- Purpose: inside a child's suitcase, keep clothes and fingers off the fixed tube of the tow pole, its foot and its lock pins.
- Datum: the tube's axis, with heights from the floor.
- Tube: 27.5 mm wide, 19.5 mm deep, from 72 to 411 mm. Lock pins stand out to 14.4 mm sideways.
- Foot bracket: from 71 to 95 mm high, up to 33.7 mm wide, reaching 12.4 mm in front of the axis. Its side flanges lie 7.2 mm or more behind the axis.
- A collar surrounds the tube from 392.3 mm upward.
- Four shell bosses for 3.5 mm screws, at 24.5 mm each side and heights of 120 and 380 mm. Their faces are 6.2 mm behind the axis.
- The shell's back wall lies about 19 to 33 mm behind the axis. Beside the foot bracket, ribs stand on it at 24.5 mm each side, from 61 to 105 mm high.
- Packing space is precious: stay within 20 mm in front of the axis.
- Load: packed clothes and a child's push. Yearly need: 30,000.

A long trough shields the front and sides with one simple moulding; its back stays open toward the shell. It is polypropylene, 1.6 mm thick, and pulls straight off its core, with 2 degrees of draft in front of the bosses' faces and half a degree behind them.

The sides and the foot run on behind the bosses' faces to within 2 mm of the shell's wall. A cover that ended at those faces, 6.2 mm behind the axis, would leave 13 to 27 mm open, and fingers and clothes could reach in behind it to the tube. The sides' back edge follows the curve of the wall, and the foot runs on by 24 mm. The draft thins them to 1.15 mm at the deepest edge. The sides pass the bosses with about 1 mm to spare. They run on only from 97 mm upward, clear of the foot bracket; below that the bracket's flanges and the shell's ribs close the sides. The foot lies between these ribs, with 4 mm on each side.

The room inside is 36.4 mm wide at the bosses' faces and 20 mm deep in front of them. It narrows to 35 mm at the front, which still leaves about 1 mm on each side of the foot bracket. The front face ends 15.5 mm ahead of the axis, so little packing space is lost.

The foot is closed, because the tube's end and its bracket are there. The top is open and stops 0.5 mm under the collar, which all but closes it as far back as the collar reaches. Behind the collar, 9 to 10 mm stay open to the wall: the cover goes on from the front, so it can't close behind the tube. The collar's screw ears, 62 mm wide, shield this gap from the front. To close the way round them, the shell's designer is asked for two upright ribs, 1.2 mm thick, at 24.5 mm each side. They run from 387 mm high to the shell's top, and from the wall to 2.5 mm behind the axis. Four flat ears, 12 mm wide, reach out to the four bosses. The front's long edges and its foot edge are rounded by 2 mm, so clothes slide past; its top edge stays square.

CAD program (CadQuery, mm):

```python
"""Pole cover. A trough that keeps clothes and fingers off the outer tube, its foot and the lock pins.

y = 0 lies on the faces of the bosses, 6.2 mm behind the tube's axis; +y points to the packing.
x is from the tube's axis, and z from the floor.
"""

import cadquery as cq

SIDES = (1, -1)
DRAFT = 2
LEDGE_Z = 415
CLEAR = 3.9
OUTER_FOOT = 72
BEZEL_Z = LEDGE_Z + 0.3
COLLAR_H = 23
BRACKET_X = 24.5
COVER_T, COVER_ROOM = 1.6, (36.4, 20)
COVER_FOOT, COVER_TOP, COVER_SCREWS = OUTER_FOOT - 3, BEZEL_Z - COLLAR_H - 0.5, (120, 380)
# Behind the bosses' faces, as y and z: the sides start above the foot bracket and end 1 to 2 mm off the shell's curved wall
SIDE = [(0, 97), (-25.5, 97.3), (-25.5, 200), (-23.6, 240), (-19.5, 280), (-15.9, 302), (-11.6, 322),
        (-12.8, COVER_TOP - 0.2), (0, COVER_TOP)]
FOOT = [(0, COVER_FOOT - COVER_T), (-24, COVER_FOOT - COVER_T + 0.21), (-24, COVER_FOOT - 0.21), (0, COVER_FOOT)]
REACH, LEAN = 26, 0.23  # half a degree of draft: each face leans so much over this reach


def block(width, z0, z1, depth):
    """A block from y = 0 along +y: the rectangle holds at y = 0, and shrinks by its draft."""
    return (
        cq.Workplane("ZX", origin=(0, 0, (z0 + z1) / 2))
        .rect(z1 - z0, width)
        .extrude(depth, taper=DRAFT)
    )


def cover_room():
    return block(COVER_ROOM[0], COVER_FOOT, COVER_TOP + 3, COVER_ROOM[1])


def run_on(profile, plan):
    """A plate behind y = 0, from its profile as y and z and its plan as x and y."""
    return (
        cq.Workplane("YZ", origin=(-30, 0, 0))
        .polyline(profile)
        .close()
        .extrude(60)
        .intersect(cq.Workplane("XY").polyline(plan).close().extrude(400))
    )


w = COVER_ROOM[0] / 2 + COVER_T
cover = (
    block(2 * w, COVER_FOOT - COVER_T, COVER_TOP, COVER_ROOM[1] + COVER_T)
    .faces(">Y")
    .edges("not >Z")
    .fillet(2)
)
ears = (
    cq.Workplane("XZ")
    .pushPoints([(0, z) for z in COVER_SCREWS])
    .slot2D(2 * BRACKET_X + 12, 12)
    .extrude(-COVER_T)
)
screw_holes = (
    cq.Workplane("XZ")
    .pushPoints([(s * BRACKET_X, z) for s in SIDES for z in COVER_SCREWS])
    .circle(CLEAR / 2)
    .extrude(-COVER_T)
)
sides = [
    run_on(SIDE, [(s * (w - COVER_T), 0), (s * w, 0), (s * (w - LEAN), -REACH), (s * (w - COVER_T + LEAN), -REACH)])
    for s in SIDES
]
foot = run_on(FOOT, [(-w, 0), (w, 0), (w - LEAN, -REACH), (LEAN - w, -REACH)])
cover = cover.union(ears).cut(cover_room()).cut(screw_holes)
for plate in (*sides, foot):
    cover = cover.union(plate)

result = cover
```
